- Job: closes the encoder chamber at the rear of a servo motor. A workshop opens it to change the encoder.
- Datum: the chamber's end face, z = 0, with +z outward.
- Chamber: 104 bore, 8 deep, narrowing to about 100 below; its mouth widens at 20° to 105.6 over the outermost 2.2, as a lead-in for an O-ring; the flat face round it reaches 142 across.
- Threads in that face: four M4 on a 116 circle, at 45° to the vertical.
- The encoder's top lies at z = −22.5.
- No load but handling and knocks.
- Washdown and gear oil, IP67; it must come off without prying after years in place.
- Quantity: 2,000 a year.

A thin, round lid with ribs suits pressure die casting in A380. The roof is 3 mm thick, with six ribs inside, and the whole lid stands 5.5 proud.

Sealing is radial. A 7 mm spigot, 0.1 under the bore, carries a groove for a 2 mm O-ring, so the seal doesn't depend on how evenly the screws pull. The wall behind the groove keeps 3 mm.

A shallow cone is hard to grip in a lathe, so the casting has an 88 mm ring on its outside. The chuck holds that ring while spigot and seating face are turned; then it is faced off.

Four countersunk M4 screws leave the outside flush. An O-ring that has sat for years sticks, so two M4 threads on the same circle let two of the cover's own screws jack it off.

The part in CadQuery (millimetres):

```python
"""Rear cover."""

import math
import cadquery as cq

LEAD = 0.5
COVER_PLAY = 0.1
GROOVE_W = 2.7
GROOVE_DEPTH = 1.5
GROOVE_AT = 4
M4_CLEAR = 4.5
COVER_D, COVER_TOP_D, COVER_H, COVER_R = 136, 129, 5.5, 2
COVER_WALL, COVER_SEAT_D, COVER_SPIGOT_L, COVER_RIBS, COVER_BLEND = 3, 104, 7, 6, 0.8
COVER_PCD, COVER_SCREWS, COVER_SINK_D = 116, 4, 9
JACK_THREADS = 2  # two of the cover's screws, turned into these, push it off its O-ring


def spigot(d, length, play):
    """Half section of a spigot from its root to its tip, with O-ring groove and lead-in."""
    r, floor = (d - play) / 2, d / 2 - GROOVE_DEPTH
    near, far = -GROOVE_AT + GROOVE_W / 2, -GROOVE_AT - GROOVE_W / 2
    return [(r, 0), (r, near), (floor, near), (floor, far), (r, far), (r, LEAD - length), (r - LEAD, -length)]


def inside_edge(edge):
    """Whether an edge is a sharp inside one, where the ribs meet each other, the roof or the bore."""
    spot = edge.positionAt(0.5)
    if math.hypot(spot.x, spot.y) > inner + 0.5 or not rib_z - 0.1 < spot.z < roof + 0.1:
        return False
    return edge.geomType() != ("LINE" if spot.z < rib_z + 0.1 else "CIRCLE")


inner, roof = COVER_SEAT_D / 2 - GROOVE_DEPTH - COVER_WALL, COVER_H - COVER_WALL
rib_z = roof - COVER_WALL
draft = 0.7 / (roof + COVER_SPIGOT_L + LEAD)  # of the bore, which is `inner` in radius at the cast tip

cover = (
    cq.Workplane("XZ")
    .polyline([
        (0, COVER_H), (COVER_TOP_D / 2, COVER_H), (COVER_D / 2, 0),
        *spigot(COVER_SEAT_D, COVER_SPIGOT_L, COVER_PLAY),
        (inner - LEAD * draft, -COVER_SPIGOT_L), (inner - 0.7, roof), (0, roof),
    ])
    .close()
    .revolve(360, (0, 0, 0), (0, 1, 0))
)
cover = cover.edges(cq.selectors.NearestToPointSelector((0, 0, roof))).fillet(1.5)
cover = cover.faces(">Z").edges().fillet(COVER_R)

rib = (
    cq.Workplane("YZ")
    .polyline([(-1, rib_z), (1, rib_z), (1.3, roof + 1), (-1.3, roof + 1)])
    .close()
    .extrude(inner + 1, both=True)
)
for k in range(COVER_RIBS // 2):
    cover = cover.union(rib.rotate((0, 0, 0), (0, 0, 1), 360 * k / COVER_RIBS))
cover = cover.edges().filter(inside_edge).fillet(COVER_BLEND)

cover = (
    cover.faces(">Z").workplane(origin=(0, 0, 0))
    .polarArray(COVER_PCD / 2, 45, 360, COVER_SCREWS)
    .cskHole(M4_CLEAR, COVER_SINK_D, 90)
    .faces(">Z").workplane(origin=(0, 0, 0))
    .polarArray(COVER_PCD / 2, 90, 360, JACK_THREADS)
    .hole(4)
)

result = cover
```
